This part carries a rental drone's payload, up to 10 kg, and its camera gimbal of 0.7 kg. From its centre, x sideways and y fore and aft: the payload's four M5 screws come from below at x = ±90, y = ±52; four clamps hold the part from above, each 5 mm thick along y, by M3 screws at x = ±69 and ±86, y = ±43; the gimbal hangs on four M3 posts at x = ±58, y = ±52. The gimbal's 58 mm square hood stands up through the middle and sways on soft mounts. Landings reach 2 g, so 49 N at each payload screw. One per aircraft, 120 a year.

The loads sit close to the clamps, so thin sheet is enough: 1.5 mm 6061-T6, laser-cut. The payload pulls the sheet down, away from the clamps, so the sheet hangs on the heads of their M3 screws. From a payload screw to the line of these is 9 mm, so 49 N makes 0.44 N m. The payload screw stands at the clamp's outer end, so I count on only half of the clamp's 24 mm, less one 3.4 mm hole: 441 / (8.6 x 1.5² / 6) is 137 MPa, and 6061-T6 yields at 240 MPa or more.

Sheet this thin can't hold an M5 thread. The four holes are 6.4 mm, for clinch nuts pressed in from above, and the load draws them against the sheet.

The plate is 198 x 121 mm, with 8.5 mm or more from a nut's centre to the edge. A 68 mm square opening leaves the hood 5 mm to sway on every side. Notches from both ends take away metal that carries little. What stays is two 26.5 mm strips through all the screws, joined by two webs about 15 mm wide.

CAD program (build123d, mm):

```python
"""Payload plate."""

from build123d import *

CLEAR = {2: 2.4, 2.5: 2.9, 3: 3.4, 4: 4.5, 5: 5.5, 6: 6.6}
THIN = 1.5
RAIL_X = 77.5
CLAMP_Y = 43
CLAMP_SCREW_X = 8.5
LOAD_AT = (90, 52)
CLINCH_HOLE = 6.4
POST_AT = (58, 52)
HOOD_W = 58
SIDES = (1, -1)
CUT = Mode.SUBTRACT


def four(x, y):
    return [(x, y), (-x, y), (-x, -y), (x, -y)]


def pierce(d, points):
    """Round holes in the sketch being drawn."""
    with Locations(*points):
        Circle(d / 2, mode=CUT)


def sheet(profile, thickness):
    with BuildPart() as p:
        extrude(profile, thickness, dir=(0, 0, 1))
    return p.part


CLAMPS = four(RAIL_X, CLAMP_Y)
CLAMP_HOLES = [(x + s * CLAMP_SCREW_X, y) for x, y in CLAMPS for s in SIDES]

with BuildSketch() as s:
    RectangleRounded(2 * LOAD_AT[0] + 18, 2 * LOAD_AT[1] + 17, 8)
    RectangleRounded(HOOD_W + 10, HOOD_W + 10, 8, mode=CUT)
    with Locations(*[(side * (RAIL_X + 10), 0) for side in SIDES]):
        RectangleRounded(76, 2 * CLAMP_Y - 18, 12, mode=CUT)
    pierce(CLEAR[3], CLAMP_HOLES + four(*POST_AT))
    pierce(CLINCH_HOLE, four(*LOAD_AT))

result = sheet(s.sketch, THIN)
```
